Wanted, 20,000 times a year: a cover that keeps coolant spray off a servo motor's encoder and carries the signal socket, in air of about 70 °C inside, and that comes off for service. From the joint face on the motor's axis, it fits over a 72.95 mm collar, 5.5 mm high, that carries an O-ring, and is held at M4 threads 9.2 mm deep at 38 mm to either side and 26 mm above and below; inside it clears an encoder 48 mm across and 27 mm long, with its plug to 33 mm and wires to 46 mm. The socket faces up, centred 23.5 mm behind the joint, with a 39 mm square flange, M3 screws 31 mm apart that reach 6.2 mm in, contacts 6.5 mm below its seat, and a 2 mm octagonal gasket 31 mm across inside and 36.4 mm outside.

A bent or drawn can would keep spray out, but the socket needs a thick, flat seat with four blind threads. I cast both in one, in A356 from a gravity die. The core draws out at the joint, and one slide forms the well down from the socket.

The end is 3 mm thick at 51 mm, which leaves 48 mm inside, enough for the wires. The joint face is turned together with a 73 mm bore, whose chamfer leads the O-ring in. Four ears on an 8 mm foot take M4 x 16 screws, which then reach 8 mm into the 9.2 mm threads.

The socket's pad stands 54.5 mm above the axis. Its gasket lies in a seat 1.6 mm deep, so it is squeezed by 20 % while the flange clamps metal on metal. The M3 threads are 7.5 mm deep and lie outside the gasket, so they needn't seal. Ribs round the sides add surface for heat.

CAD program (CadQuery, mm):

```python
"""Encoder cover."""

import math
import cadquery as cq

STOCK = 1.2  # on machined faces of gravity die castings
DRAFT = 1.2  # degrees, outside
BREAK = 0.5  # lead-in chamfers
PITCH = {3: 0.5, 4: 0.7, 5: 0.8, 6: 1}
CLEARANCE = {3: 3.4, 4: 4.5, 5: 5.5}
DRILL_POINT = 140
FLANGE_T = 12
HOUSING_L = 144
HOUSING_AT = FLANGE_T
SHIELD_AT = HOUSING_AT + HOUSING_L
SHIELD_T = 12
COVER_BORE = 73
COLLAR_L = 5.5
COVER_AT, COVER_L, COVER_D, COVER_WALL = SHIELD_AT + SHIELD_T, 51, 76, 3
COVER_FOOT_D, COVER_FOOT_T, COVER_RIB_D, COVER_RIB_END = 86, 8, 82.5, 42.5
COVER_GROOVES, COVER_GROOVE_W = (39, 30, 21, 12, -12, -21, -30, -39, -57, -66, -75), 3  # degrees above the horizontal
COVER_FIN_X, COVER_FIN_T, COVER_FIN_TOP = 25, 2.7, 40
COVER_SCREW_X = 38
COVER_SCREW_Y = 26
COVER_EAR_D = 9.6
COVER_M = 4
PAD_TOP, PAD_END, PAD_THREAD = 54.5, 44, 7.5
SIGNAL_AT = 191.5
RISER = 41
RISER_CORNER = 2
RISER_DRAFT = 0.8
WELL = 31
WELL_CORNER = 5
GASKET_SEAT_W = 3
GASKET_SEAT = 1.6
SOCKET_HOLES = 31
SOCKET_M = 3
COVER_SCREWS = [(sx * COVER_SCREW_X, sy * COVER_SCREW_Y) for sx, sy in ((1, 1), (-1, 1), (-1, -1), (1, -1))]
SOCKET_SCREWS = [(sx * SOCKET_HOLES / 2, sy * SOCKET_HOLES / 2) for sx, sy in ((1, 1), (-1, 1), (-1, -1), (1, -1))]


def tan(degrees):
    return math.tan(math.radians(degrees))


def turned(*corners):
    """A round piece about Z, from the corners (r, z) of its half section."""
    return cq.Workplane("XZ").polyline(corners).close().revolve(360, (0, 0), (0, 1))


def inside(contour):
    """What a boring bar takes out within a contour."""
    return turned((0, contour[0][1]), *contour, (0, contour[-1][1]))


def drill_depth(m, thread):
    return thread + 4 * PITCH[m]


def tapped_hole(m, thread):
    """A blind tapped hole from y = 0 down, with its run-out and the drill's point."""
    core, deep = (m - PITCH[m]) / 2, drill_depth(m, thread)
    return (
        cq.Workplane("XY")
        .polyline([(0, 0), (m / 2, 0), (m / 2, -thread), (core, -thread), (core, -deep), (0, -deep - core / tan(DRILL_POINT / 2))])
        .close()
        .revolve(360, (0, 0), (0, 1))
    )


def well(more=0.0):
    """The way for the leads under a socket: an octagon, which leaves metal for a screw in each corner."""
    corner_r = (WELL / 2 + more) / math.cos(math.radians(22.5))
    return cq.Sketch().regularPolygon(corner_r, 8, 22.5).vertices().fillet(WELL_CORNER + more)


COVER_SEAT = [(COVER_BORE / 2 + BREAK, 0), (COVER_BORE / 2, 2 * BREAK), (COVER_BORE / 2, COLLAR_L + BREAK), (COVER_BORE / 2 - STOCK - BREAK, COLLAR_L + 2 * BREAK + STOCK)]
PAD_Z = SIGNAL_AT - COVER_AT


def cover_room():
    """The cover's hollow, which the core forms."""
    r, end = COVER_D / 2 - COVER_WALL, COVER_L - COVER_WALL
    room = turned((0, -STOCK), (COVER_BORE / 2 - STOCK, -STOCK), (r - 0.7, end), (0, end))
    return room.faces(">Z").edges().fillet(2)


def cover_well():
    """The way from the socket's pad down into the hollow, which the slide forms."""
    deep = PAD_TOP - COVER_D / 3
    return cq.Workplane("XZ", origin=(0, PAD_TOP + STOCK, PAD_Z)).placeSketch(well()).extrude(deep, taper=1.8)


def cover_foot():
    """The foot with its four ears, each blended into the round."""
    r, ear, blend = COVER_FOOT_D / 2, COVER_EAR_D / 2, 1.5
    reach = math.hypot(COVER_SCREW_X, COVER_SCREW_Y)

    # a blend's centre, its middle and its end on the round, along and across the ear
    across = ear + blend
    along = math.sqrt((r + blend) ** 2 - across**2)
    middle = math.radians(225) + math.atan2(across, along) / 2
    mid_along, mid_across = along + blend * math.cos(middle), across + blend * math.sin(middle)
    end_along, end_across = along * r / (r + blend), across * r / (r + blend)

    def at(screw, u, v):
        x, y = screw[0] / reach, screw[1] / reach
        return (u * x - v * y, u * y + v * x)

    outline = cq.Workplane("XY", origin=(0, 0, -STOCK)).moveTo(*at(COVER_SCREWS[-1], end_along, end_across))
    for screw, (x, y) in zip(COVER_SCREWS, ((r, 0), (0, r), (-r, 0), (0, -r))):
        outline = (
            outline.threePointArc((x, y), at(screw, end_along, -end_across))
            .threePointArc(at(screw, mid_along, -mid_across), at(screw, along, -ear))
            .lineTo(*at(screw, reach, -ear))
            .threePointArc(at(screw, reach + ear, 0), at(screw, reach, ear))
            .lineTo(*at(screw, along, ear))
            .threePointArc(at(screw, mid_along, mid_across), at(screw, end_along, end_across))
        )
    return outline.close().extrude(COVER_FOOT_T + STOCK, taper=2)


def cover_casting():
    lean, r, rib = tan(DRAFT), COVER_D / 2, COVER_RIB_D / 2
    ribs_l, pad_l, fin_l = COVER_RIB_END - COVER_FOOT_T, PAD_END + STOCK, COVER_RIB_END + STOCK

    casting = turned((0, COVER_FOOT_T), (rib + lean * ribs_l, COVER_FOOT_T), (rib, COVER_RIB_END), (0, COVER_RIB_END))
    casting = casting.faces(">Z").edges().fillet(0.8)
    groove = (
        cq.Workplane("YZ", origin=(r - 1, 0, 0))
        .polyline([
            (-COVER_GROOVE_W / 2 + 0.3, COVER_FOOT_T),
            (COVER_GROOVE_W / 2 - 0.3, COVER_FOOT_T),
            (COVER_GROOVE_W / 2 + 0.3, COVER_L),
            (-COVER_GROOVE_W / 2 - 0.3, COVER_L),
        ])
        .close()
        .extrude(10)
    )
    for angle in (*COVER_GROOVES, *[180 - a for a in COVER_GROOVES]):
        casting = casting.cut(groove.rotate((0, 0, 0), (0, 0, 1), angle))

    body = turned((0, 0), (r + lean * COVER_L, 0), (r, COVER_L), (0, COVER_L)).faces(">Z").edges().fillet(1.5)

    half, wide = RISER / 2 - 0.3, RISER / 2 - 0.3 + tan(RISER_DRAFT) * pad_l
    riser = (
        cq.Workplane("XZ", origin=(0, r / 2, 0))
        .polyline([(-wide, -STOCK), (wide, -STOCK), (half, PAD_END), (-half, PAD_END)])
        .close()
        .extrude(-(PAD_TOP + STOCK - r / 2))
        .edges("|Y and >Z")
        .fillet(RISER_CORNER)
    )

    fin_outline = cq.Sketch().rect(COVER_FIN_T + 2 * tan(RISER_DRAFT) * fin_l, 15).vertices().fillet(1.6)
    fin = (
        cq.Workplane("XY", origin=(COVER_FIN_X, COVER_FIN_TOP - 7, -STOCK))
        .placeSketch(fin_outline)
        .extrude(fin_l, taper=RISER_DRAFT)
    )

    return (
        casting.union(body)
        .union(cover_foot())
        .union(riser)
        .union(fin)
        .union(fin.mirror("YZ"))
        .cut(cover_room())
        .cut(cover_well())
    )


# the joint face at z = 0 and the socket's pad are machined
kept = cq.Workplane("XY").box(2 * PAD_TOP, 2 * PAD_TOP, 2 * COVER_L, centered=(True, True, False))
cover = cover_casting().intersect(kept).cut(inside(COVER_SEAT))
cover = cover.cut(cq.Workplane("XZ", origin=(0, PAD_TOP, PAD_Z)).placeSketch(well(GASKET_SEAT_W)).extrude(GASKET_SEAT))
cover = cover.cut(cq.Workplane("XY").pushPoints(COVER_SCREWS).circle(CLEARANCE[COVER_M] / 2).extrude(COVER_FOOT_T))
for x, z in SOCKET_SCREWS:
    cover = cover.cut(tapped_hole(SOCKET_M, PAD_THREAD).translate((x, PAD_TOP, PAD_Z + z)))

result = cover
```
